A technician draws a network card out of a server, and pushes it home, by a grip on its faceplate. Hand force is up to 92 N either way, in air up to 65 °C, and the grip must be flame-retardant and non-conducting. It stands on a flat 0.8 mm steel wall. The wall has a 2.4 mm hole on the grip's axis and a 2.15 mm hole 3.7 mm below it, and over 50 mm is free behind, along the axis. From the axis, the grip may extend 3.5 mm to each side, where plugged modules and the next bay begin, and 8 mm up and down. It may stand 18 mm out from the wall. The need is 100,000 a year.

The room is narrow and tall, so the grip is an upright blade 4 mm thick with a finger flange across its end, 6 wide, 14.9 high and 1.4 thick. The flange stands 1 mm proud of the blade on each side for the fingers to pull on. It stands 14.8 out from the wall; overall length is 15.6 with the peg.

I mould it in flame-retardant PC-ABS. Pockets from both sides leave a web of 1.2 and a rim of 1.3, so the walls stay even, and a cross rib stiffens the middle. The mould parts on the blade's mid-plane; the pockets have 1 degree of draft.

A 2.2 mm tapping screw, 6.5 long, comes through the wall into a boss of 4.4 with a 1.8 pilot. About 4 mm of full thread holds, so 92 N gives 92 / (π x 2.2 x 4) = 3.3 MPa in the plastic. A 2 mm peg in the lower hole stops the blade turning.

The model, in FreeCAD:

```python
"""Pull tab. Its root lies on x = 0; it is moulded in halves that part at y = 0."""

import math

import FreeCAD as App
import Part
from FreeCAD import Vector

PLATE_T = 0.8
TOP = 11.3
BOTTOM = -3.6
TAB_L = 14.8
TAB_T = 4
TAB_ROOT_H, TAB_H, TAB_KNEE, TAB_RIM, TAB_WEB = 11, 12.6, 6.6, 1.3, 1.2
GRIP_T, GRIP_W = 1.4, 6
TAB_PILOT = 1.8
TAB_PILOT_L = 6.3
TAB_PEG_D = 2
TAB_PEG_DROP = 3.7
TAB_SCREW_D = 2.2

neck, half = GRIP_T - TAB_L, [(0, TAB_ROOT_H / 2), (-TAB_KNEE, TAB_H / 2), (GRIP_T / 2 - TAB_L, TAB_H / 2)]
side = half + [(x, -z) for x, z in half[::-1]]
outline = Part.Face(Part.makePolygon([Vector(x, 0, z) for x, z in side + side[:1]]))
tab = outline.translated(Vector(0, -TAB_T / 2, 0)).extrude(Vector(0, TAB_T, 0))

inset = outline.makeOffset2D(-TAB_RIM)
rib = Part.makeBox(
    TAB_WEB, TAB_T, TAB_H, Vector(-TAB_KNEE - TAB_WEB / 2, -TAB_T / 2, -TAB_H / 2)
)
pockets = inset.cut(rib).Faces
draft = TAB_T * math.tan(math.radians(1))
for pocket in pockets:
    # corners of radius 0.5 at the web, opening with the draft
    core = pocket.makeOffset2D(-0.5)
    floor = core.makeOffset2D(0.5).Wires[0]
    mouth = core.makeOffset2D(0.5 + draft).Wires[0]
    hollow = Part.makeLoft(
        [
            floor.translated(Vector(0, -TAB_WEB / 2, 0)),
            mouth.translated(Vector(0, -TAB_WEB / 2 - TAB_T, 0)),
        ],
        True,
        True,
    )
    tab = tab.cut(hollow).cut(hollow.mirror(Vector(0, 0, 0), Vector(0, 1, 0)))
tab = tab.makeFillet(
    0.3, [e for e in tab.Edges if abs(abs(e.CenterOfMass.y) - TAB_WEB / 2) < 0.01]
)

# finger flange
flange = Part.makeBox(
    GRIP_T, GRIP_W, TOP - BOTTOM, Vector(-TAB_L, -GRIP_W / 2, -(TOP - BOTTOM) / 2)
)
flange = flange.makeFillet(0.5, [e for e in flange.Edges if e.BoundBox.XLength > GRIP_T / 2])
tab = tab.fuse(flange).removeSplitter()
tab = tab.makeFillet(0.3, [e for e in tab.Edges if e.CenterOfMass.x < -TAB_L + 0.01])
root = App.BoundBox(
    neck - 0.1, -TAB_T / 2 - 0.1, -TAB_H / 2 - 0.1,
    neck + 0.1, TAB_T / 2 + 0.1, TAB_H / 2 + 0.1,
)
tab = tab.makeFillet(0.4, [e for e in tab.Edges if root.isInside(e.CenterOfMass)])

# screw boss and peg
boss = Part.makeCylinder(TAB_SCREW_D, TAB_KNEE, Vector(0, 0, 0), Vector(-1, 0, 0))
pilot = Part.makeCylinder(TAB_PILOT / 2, TAB_PILOT_L, Vector(0, 0, 0), Vector(-1, 0, 0))
peg = Part.makeCylinder(TAB_PEG_D / 2, PLATE_T, Vector(0, 0, -TAB_PEG_DROP), Vector(1, 0, 0))

result = tab.fuse(boss).cut(pilot).fuse(peg).removeSplitter()
Part.show(result)
```
